- Keeps dust and spatter out of a cable box on a welding robot's elbow.
- The box's milled rim is 136 × 144 mm outside, with 21 mm corners and an 8 mm wall that widens round its screws.
- The cover's milled rim is 136 × 144 mm, centred on it, with a 5 mm wall that widens round its screws.
- Four M5 screws clamp the joint. From the rim's lower left corner they lie 4.5 and 131.5 mm across, and 35 and 107 mm up.
- Some gear grease may reach the joint. The cover comes off for service.
- One per robot, 1,500 a year.

Grease rules out natural rubber, so this is NBR sheet. It is cut on a steel-rule die, which is cheap and suits a flat ring. At 1 mm thick, it evens out two milled faces when the screws squeeze it by a fifth.

Its outside follows the cover's 136 × 144 mm rim, so that no rubber sticks out. That holds one way up only: the holes lie 35 mm from the bottom edge and 37 mm from the top, so upside down it still goes onto the screws, but sticks out 2 mm at the bottom. The fitter checks that its edge is flush before tightening them. The band is 8 mm wide, and its inner edge follows the box's wall.

The screws lie close to that inner edge: a 5.5 mm hole would leave only 0.75 mm of rubber toward the room. A 15 mm pad round each hole raises that to 4.75 mm. The pads are trimmed to the outline, and 1.75 mm remains outside each hole. That is the weak place when the gasket is handled, but the seal lies inside it.

The part in build123d (millimetres):

```python
"""Elbow gasket. X runs across and Z up, from the elbow's axis: the rim's lower left corner is at X 133, Z 125.
The gasket lies between the box's face at Y -164 and the cover's rim at Y -165."""

import math
from build123d import *

def grid(xs, ys):
    return [(x, y) for x in xs for y in ys]


def oblong(x0, x1, y0, y1, r):
    return [(x0 + r, y0 + r, r), (x1 - r, y0 + r, r), (x1 - r, y1 - r, r), (x0 + r, y1 - r, r)]


CLEAR = {3: 3.4, 4: 4.5, 5: 5.5, 6: 6.6, 8: 9, 10: 11, 12: 13.5, 16: 18}
GASKET = 1  # drawn as cut; its screws squeeze it by a fifth
SIDE_BOX = oblong(130, 272, 122, 272, 24)
SIDE_BOX_FACE = -164
SIDE_RIM = SIDE_BOX_FACE - GASKET
SIDE_SCREWS = grid((137.5, 264.5), (160, 232))
AXES = {"X": (Plane.YZ, 1), "Y": (Plane.XZ, -1), "Z": (Plane.XY, 1)}
CUT, CENTRE = Mode.SUBTRACT, ((0, 0),)


def plane(axis, t):
    base, sign = AXES[axis]
    return base.offset(sign * t)


def point(axis, t, at=(0, 0)):
    return plane(axis, t).from_local_coords(Vector(*at))


def outline(circles, grow=0):
    """The face inside a band that runs anticlockwise round the circles."""
    if len(circles) == 1:
        return Face(Wire.make_circle(circles[0][2] + grow, Plane((*circles[0][:2], 0))))
    circles, lines, edges = [(Vector(x, y), r + grow) for x, y, r in circles], [], []
    for (a, ra), (b, rb) in zip(circles, circles[1:] + circles[:1]):
        way, lean = (b - a).normalized(), (ra - rb) / (b - a).length
        normal = way * lean + Vector(way.Y, -way.X) * math.sqrt(1 - lean ** 2)
        lines.append((a + normal * ra, b + normal * rb))
    for (p, q), (r, _) in zip(lines, lines[1:] + lines[:1]):
        edges += [Edge.make_line(p, q), Edge.make_tangent_arc(q, (q - p).normalized(), r)]
    return Face(Wire(edges))


def polygon(points):
    return Face(Wire.make_polygon(points))


def slab(axis, sketch, a, b, taper=0, edge=0):
    """A sketch or outline extruded from a to b, with draft and a rounded far edge."""
    sketch = outline(sketch) if isinstance(sketch, list) else sketch
    way = point(axis, math.copysign(1, b - a))
    face = (plane(axis, a) * sketch).face()
    with BuildPart() as block:
        extrude(face, abs(b - a), dir=way)
        if taper:
            draft(block.faces().sort_by(Axis((0, 0, 0), way))[1:-1], Plane(point(axis, a), z_dir=way), taper)
        if edge:
            fillet(block.faces().sort_by(Axis((0, 0, 0), way))[-1].edges(), edge)
    return block.part


def revolved(axis, profile, at=(0, 0)):
    section = polygon([point(axis, t, (at[0] + d / 2, at[1])) for d, t in profile])
    return Solid.revolve(section, 360, Axis(point(axis, 0, at), point(axis, 1)))


def turned(axis, profile, points=CENTRE, mode=Mode.ADD):
    add([revolved(axis, profile, at) for at in points], mode=mode)


def rod(axis, d, a, b, points=CENTRE, mode=Mode.ADD, taper=0):
    turned(axis, [(0, a), (d, a), (d - 2 * abs(b - a) * math.tan(math.radians(taper)), b), (0, b)], points, mode)


def hole(axis, d, a, b, points=CENTRE):
    rod(axis, d, a, b, points, CUT)


with BuildPart() as gasket:
    add(slab("Y", outline(SIDE_BOX, -3) - outline(SIDE_BOX, -11), SIDE_BOX_FACE, SIDE_RIM))
    rod("Y", 15, SIDE_BOX_FACE, SIDE_RIM, SIDE_SCREWS)
    add(slab("Y", outline(SIDE_BOX, -3), SIDE_BOX_FACE, SIDE_RIM), mode=Mode.INTERSECT)
    hole("Y", CLEAR[5], SIDE_BOX_FACE, SIDE_RIM, SIDE_SCREWS)

result = gasket.part
```
